- The body of a driven double wheel: it joins axle, floor tyre and pipe roller.
- Datum: the axle's collar face; z runs outward.
- Axle: 22 mm seat with a 6 × 6 × 20 key standing 2.5 mm proud. A 26 mm spacer clamps the hub at z = 28.
- Roller: end face at z = 8, with a 50 mm register bore 12 deep and six M6 threads on an 80 mm circle.
- Guide ring: 170 mm outside, 120.4 mm bore, outer face at z = 8, six M4 threads on a 136 mm circle, midway between the roller's.
- Polyurethane tyre: 225 mm outside, z = 8 to 38, at least 25 mm thick, cured in place.
- A fixed leg stands at z = 41.
- Loads: 510 N radial, 357 N sideways, 30 N·m peak.
- Wet concrete; 40 a year.

Everything here is concentric, so I turn it from 6061-T6 bar, then drill, pocket and broach it. The rim is 170 mm, which supports the guide ring out to its edge and leaves 27.5 mm of tyre.

At peak torque the key presses with 2.7 kN on 14 × 2.5 mm, or 78 MPa, which this alloy carries. An 8 mm spigot centres the roller. On the outside a 10 mm dish sinks the roller's screw heads and brings the hub to its 28 mm length. The ring's screws are counterbored.

Two grooves, 5 wide and 1.5 deep, keep the tyre from sliding off sideways if its bond ever lets go. They don't keep it from turning: that is the bond's work, at 0.02 MPa under peak torque. Twelve blind pockets of 24 mm, in pairs between the ring's screws, take out about 0.35 kg and leave an outer web of 6 mm, or 2.2 mm where a pocket's floor comes nearest to the dish's slope. Tumbling breaks the edges.

The part in CadQuery (millimetres):

```python
"""Wheel core; z = 0 is the face against roller and guide ring, 8 outward from the axle's collar face."""

import math
import cadquery as cq

TYRE_W = 30
CORE_D, DISH_D, DISH_FLOOR_D, DISH_DEEP = 170, 115, 101, 10
SPIGOT_D, SPIGOT_H = 50, 8
GRIP_W, GRIP_DEEP, GRIP_Z = 5, 1.5, (6, 19)  # grooves that keep the tyre from sliding off sideways
POCKET_D, POCKET_DEEP, POCKET_SPREAD = 24, 24, 12  # lighten the core from behind, a pair between two ring screws
ROLLER_PCD = 80
RING_PCD = 136
WHEEL_SCREWS = 6
RING_HEAD_DEEP = 9
LEAD_IN = 0.5
HUB_D = 22
SLIP = 0.03
HUB_KEY = (6, 20, 3.5)
CLEAR = {3: 3.4, 4: 4.5, 5: 5.5, 6: 6.6, 8: 9}
COUNTERBORE = {4: 8, 6: 11, 8: 14}


def circle_of(pcd, count, start=0):
    turns = [math.radians(start + 360 * k / count) for k in range(count)]
    return [(pcd / 2 * math.cos(a), pcd / 2 * math.sin(a)) for a in turns]


ROLLER_SCREWS = circle_of(ROLLER_PCD, WHEEL_SCREWS, 180 / WHEEL_SCREWS)
RING_SCREWS = circle_of(RING_PCD, WHEEL_SCREWS)
CORE_POCKETS = [at for s in (-1, 1) for at in circle_of(RING_PCD, WHEEL_SCREWS, 180 / WHEEL_SCREWS + s * POCKET_SPREAD)]
HUB_KEYWAY_TO = HUB_D / 2 + 2.8
CORE_SECTION = [(HUB_D / 2, -SPIGOT_H), ((SPIGOT_D - SLIP) / 2, -SPIGOT_H), ((SPIGOT_D - SLIP) / 2, 0), (CORE_D / 2, 0), (CORE_D / 2, TYRE_W),
                (DISH_D / 2, TYRE_W), (DISH_FLOOR_D / 2, TYRE_W - DISH_DEEP), (HUB_D / 2, TYRE_W - DISH_DEEP)]

grip_grooves = (
    cq.Workplane("XZ")
    .pushPoints([((CORE_D - GRIP_DEEP) / 2, z + GRIP_W / 2) for z in GRIP_Z])
    .rect(GRIP_DEEP, GRIP_W)
    .revolve(360, (0, 0, 0), (0, 1, 0))
)
pockets = cq.Workplane("XY").pushPoints(CORE_POCKETS).circle(POCKET_D / 2).extrude(POCKET_DEEP)
keyway = cq.Workplane("XY", origin=(0, 0, -SPIGOT_H)).box(
    HUB_KEYWAY_TO, HUB_KEY[0], TYRE_W + SPIGOT_H, centered=(False, True, False)
)

core = (
    cq.Workplane("XZ")
    .polyline(CORE_SECTION)
    .close()
    .revolve(360, (0, 0, 0), (0, 1, 0))
    .faces("<Z")
    .edges()
    .chamfer(LEAD_IN)
    .cut(grip_grooves)
    .cut(pockets)
    .cut(keyway)
)
core = (
    core.copyWorkplane(cq.Workplane("XY", origin=(0, 0, TYRE_W)))
    .pushPoints(ROLLER_SCREWS)
    .hole(CLEAR[6])
)
core = (
    core.copyWorkplane(cq.Workplane("XY", origin=(0, 0, TYRE_W)))
    .pushPoints(RING_SCREWS)
    .cboreHole(CLEAR[4], COUNTERBORE[4], RING_HEAD_DEEP)
)

result = core
```
